Background: an optical encoder reads a thin code disc on a hollow motor shaft. This part carries the disc. Distances run rearward from a shoulder on the shaft.
- Shaft behind the shoulder: 8.995 mm across, with a flat 4 mm from the axis that starts at 1.8 mm. The shoulder is 9.97 mm across.
- Disc: 20 mm outside, 12 mm bore, 0.3 mm thick, lines at a radius of 7.95 mm on its front face.
- Reader: its face is 0.75 mm in front of the shoulder, and it works from 0.5 to 1.0 mm. The shaft itself may move 0.25 mm forward.
- An M3 x 4 set screw must lock the part to the flat and fix the index's angle.
- A cover closes the space at 13.3 mm.
- 800 rpm, frequent reversals, 3,000 a year.

With 0.25 mm of the reader's range already used by the shaft, the disc's face may lie no further forward than the shoulder, and at most 0.25 mm behind it. So the hub's front end stops on the shoulder, and the disc sits round that end on a pilot 0.3 mm long, as long as the disc is thick. The gap is then 0.75 mm without any setting.

Off-centre lines give a false angle. The bore is 9 mm and the pilot 11.99 mm, so the two fits can shift the disc by 0.0025 + 0.005 = 0.0075 mm. At 7.95 mm that is 0.054 degrees. It holds only if bore and pilot are concentric, so both are turned in one chucking, with the disc's seat.

Aluminium 6061-T6 keeps the inertia low. The body is 18 mm across, which backs most of the disc and gives the set screw 4.5 mm of wall. The thread lies 3.4 mm from the front of a hub 6.4 mm long, so the screw begins at 1.9 mm and lies wholly on the flat.

CAD program (OpenSCAD, mm):

```openscad
// Encoder hub. Its pilot's end stops on the shaft's shoulder; the disc is bonded with its index in line with the set screw.

$fn = 96;

LEAD_IN = 0.3;
EDGE_BREAK = 0.1;
TAIL_D = 9;
DISC_BORE = 12;
DISC_T = 0.3;
DISC_PLAY = 0.01;
DISC_HUB_D = 18;
DISC_HUB_L = 6.4;
DISC_SCREW_AT = 3.4;
SET_THREAD = 3;

DISC_PILOT_D = DISC_BORE - DISC_PLAY;

bore = TAIL_D / 2;

module hub() {
    difference() {
        rotate_extrude()
            polygon([
                [bore + EDGE_BREAK, 0],
                [DISC_PILOT_D / 2, 0],
                [DISC_PILOT_D / 2, DISC_T],
                [DISC_HUB_D / 2, DISC_T],
                [DISC_HUB_D / 2, DISC_HUB_L - LEAD_IN],
                [DISC_HUB_D / 2 - LEAD_IN, DISC_HUB_L],
                [bore + LEAD_IN, DISC_HUB_L],
                [bore, DISC_HUB_L - LEAD_IN],
                [bore, EDGE_BREAK]
            ]);
        translate([0, 0, DISC_SCREW_AT])
            rotate([0, 90, 0])
                cylinder(d = SET_THREAD, h = DISC_HUB_D);
    }
}

hub();
```
